In a two-finger gripper, each finger hangs on two parallel links, which keep it upright as it swings. You have the piece that joins links and fingertip.

Datum: the inner link's pin axis; x points away from the opposite finger, z up.
- Inner link's pin at (0, 0), outer link's at (20, 17). Pins are 4 mm, 30 long, and turn in the links, not in your piece. Both links are 19.6 mm wide with round ends of 4 mm radius, and come from above.
- Fingertip: 16 mm wide. The flat front of its foot, toward the opposite finger, lies at x = 1.4, from z = −13.5 down to −32.1, with M3 threads at y = ±4, z = −17.5 and −27. Below the flat, a 3.5 mm inside radius leads forward to a ledge at z = −35.6; your piece must end above that radius.
- Nothing may pass x = −4.6, where the fingers meet.

The jaw pushes outward with 160 N at every grip, 74 mm below the datum, and rarely with 370 N. Chips and coolant. 200 a year.

Two jobs give two halves: a fork above for the links, a tongue below for the fingertip. The fork's slot is 20 mm wide, 0.2 mm a side over the links, between cheeks 6 mm thick. The pins are pressed into 3.97 mm holes there. A floor 4 mm thick ties the cheeks together, 1 mm under the inner link's round end.

The tongue fills the space between the fingers' meeting plane and the tip's foot, so it is 6 mm thick, and 16 wide like the tip. Four countersunk M3 screws go in from the jaw side and lie flush with the face.

The tongue is the weak place. At the upper screws 370 N has a lever of 56 mm. If the tongue bore it alone, less the two through holes, the stress would be about 375 MPa, and more at the countersinks. The tip's foot shares it, but 6061-T6 yields at 276, so I choose 7075-T6 with about 500. A 4.5 mm radius eases the tongue's root. It is milled from bar in three set-ups.

The model, in build123d:

```python
"""Knuckle. About the inner link's pin: a fork for both links, and a tongue for the fingertip."""

from build123d import *

PRESS = 0.03  # interference of pressed parts
CLEAR = {2: 2.4, 2.5: 2.9, 3: 3.4, 4: 4.5, 5: 5.5, 6: 6.6, 8: 9}
CHEEK_T = 6
CHEEK_GAP = 20
OUTER_PIVOT = (34, -59)
INNER_PIVOT = (14, -76)
PIN = 4
JAW = -4.6
TONGUE = (6, 32)
TIP_WIDE = 16
TIP_SCREWS = [(y, z) for y in (-4, 4) for z in (-17.5, -27)]
CUTTER_R = 4.5
PIN_STEP = (OUTER_PIVOT[0] - INNER_PIVOT[0], OUTER_PIVOT[1] - INNER_PIVOT[1])
UP, DOWN = (Align.CENTER, Align.CENTER, Align.MIN), (Align.CENTER, Align.CENTER, Align.MAX)


def outline(corners, plane=Plane.XY):
    """A flat outline: (x, y) corners; a third number rounds the corner."""
    with BuildSketch(plane) as flat:
        Polygon(*[c[:2] for c in corners], align=None)
        for x, y, radius in (c for c in corners if len(c) == 3):
            fillet(flat.vertices().sort_by_distance((x, y))[0], radius)
    return flat.sketch


def bore(d, depth):
    Cylinder(d / 2, depth, align=DOWN, mode=Mode.SUBTRACT)


def countersunk(size, depth, sunk=0):
    """The seat of an ISO 10642 screw."""
    bore(CLEAR[size], depth)
    Cone(size / 2, 1.12 * size + sunk, 0.62 * size + sunk, align=DOWN, mode=Mode.SUBTRACT)


KNUCKLE_FLOOR, KNUCKLE_UNDER = -5, -9
TIP_PLACES = [Plane((JAW, y, z), z_dir=(-1, 0, 0)).location for y, z in TIP_SCREWS]


def knuckle_outline():
    x, z = PIN_STEP
    tongue = [(JAW, -TONGUE[1]), (JAW + TONGUE[0], -TONGUE[1]), (JAW + TONGUE[0], KNUCKLE_UNDER, CUTTER_R)]
    fork = [(x + 4.5, KNUCKLE_UNDER, 12), (x + 4.5, z + 4.5, 4.4), (x - 4.5, z + 4.5, 4.4), (x - 4.5, 4.5, 5), (JAW, 4.5, 4.4)]
    return outline([*tongue, *fork], Plane.XZ)


x, z = PIN_STEP
with BuildPart() as knuckle:
    extrude(knuckle_outline(), CHEEK_GAP / 2 + CHEEK_T, both=True)
    with Locations(*[(0, way * (TIP_WIDE + CHEEK_GAP) / 2, KNUCKLE_UNDER) for way in (-1, 1)]):
        Box(2 * x, CHEEK_GAP, TONGUE[1], align=DOWN, mode=Mode.SUBTRACT)
    with Locations((0, 0, KNUCKLE_FLOOR)):
        Box(4 * x, CHEEK_GAP, 2 * z, align=UP, mode=Mode.SUBTRACT)
    with Locations(Plane.XZ), Locations((0, 0), PIN_STEP):
        Hole((PIN - PRESS) / 2)
    with Locations(*TIP_PLACES):
        countersunk(3, TONGUE[0])

result = knuckle.part
```
